Smoke leaves a cooking chamber through a wide slot and must be gathered into a round chimney. We need the upright wall of the box between them.

The datum is the chamber's flat end plate, on the chamber's centre line. The slot in it is 410 mm wide and 92 mm high. The chimney, 139.7 mm across with a bore of 131.7 mm, stands on the box's roof with its axis 84 mm from the plate. Floor and roof will be cut to your outline and welded on; the space between them is 100 mm.

On the cook's side, at half height, the wall needs a flat place for a round boss 22 mm across and a 9 mm hole behind it, for a gas probe. Stay within 450 mm of width and 200 mm from the plate. The gas reaches 200 °C, with tar and rain. 40 a year.

A square box would leave dead corners beside the chimney where tar settles. I taper it: 430 mm wide at the end plate, 150 mm at the nose, 174 mm out. That covers the slot, and leaves 15 mm between the chimney's outside and the inside of the nose.

The wall is one strip of 5 mm S235, 100 mm high, laser cut and bent four times by about 45° on a press brake, with 6 mm inside radius. So there is no upright seam except where its two ends meet the plate. The outer bends are made first, while the strip is still open.

Next to the plate each side runs straight for 38 mm, which gives the press brake a flange to hold and the weld a square start.

The slanted sides are about 195 mm long and flat. The 9 mm probe hole goes into the front one, 80 mm from the nose's corner, where the boss is well clear of both bends.

The part in OpenSCAD (millimetres):

```openscad
// Collector wall.

$fn = 96;

SHEET = 5;
BEND_R = 6;
COLLECTOR_H = 110;
COLLECTOR_L = 174;
COLLECTOR_W = 430;
COLLECTOR_NOSE = 150;
COLLECTOR_NECK = 38;
PROBE_AT = 80;
M8_HOLE = 9;
COLLECTOR_SLANT = atan2((COLLECTOR_W - COLLECTOR_NOSE) / 2, COLLECTOR_L - COLLECTOR_NECK);

RUN_OUT = 2 * (BEND_R + SHEET);  // plan length past the end plate, trimmed off after rounding
eps = 0.1;

// The collector's plan, from the end plate outward and back.
function collector_corners(inset = 0) =
    let (
        neck = COLLECTOR_NECK - inset * tan(COLLECTOR_SLANT / 2),
        nose = COLLECTOR_NOSE / 2 - inset * tan(45 - COLLECTOR_SLANT / 2),
        front = [
            [RUN_OUT, inset - COLLECTOR_W / 2],
            [-neck, inset - COLLECTOR_W / 2],
            [inset - COLLECTOR_L, -nose]
        ]
    )
    concat(front, [for (i = [2:-1:0]) [front[i][0], -front[i][1]]]);

// The collector's plan, rounded at the bends.
module collector_plan(inset, bend_r) {
    offset(r = bend_r)
        offset(delta = -bend_r)
            polygon(collector_corners(inset));
}

module wall() {
    linear_extrude(height = COLLECTOR_H - 2 * SHEET, center = true)
        difference() {
            collector_plan(0, BEND_R + SHEET);
            collector_plan(SHEET, BEND_R);
            // open end, flush with the end plate
            translate([0, -COLLECTOR_W / 2 - eps])
                square([RUN_OUT + eps, COLLECTOR_W + 2 * eps]);
        }
}

// On the collector's slanted front, with z pointing outward.
module probe_place() {
    translate([-COLLECTOR_L, -COLLECTOR_NOSE / 2, 0])
        rotate([0, 0, -COLLECTOR_SLANT])
            translate([PROBE_AT, 0, 0])
                rotate([90, 0, 0])
                    children();
}

module probe_hole() {
    probe_place()
        translate([0, 0, -2 * SHEET])
            cylinder(d = M8_HOLE, h = 2 * SHEET + eps);
}

difference() {
    wall();
    probe_hole();
}
```
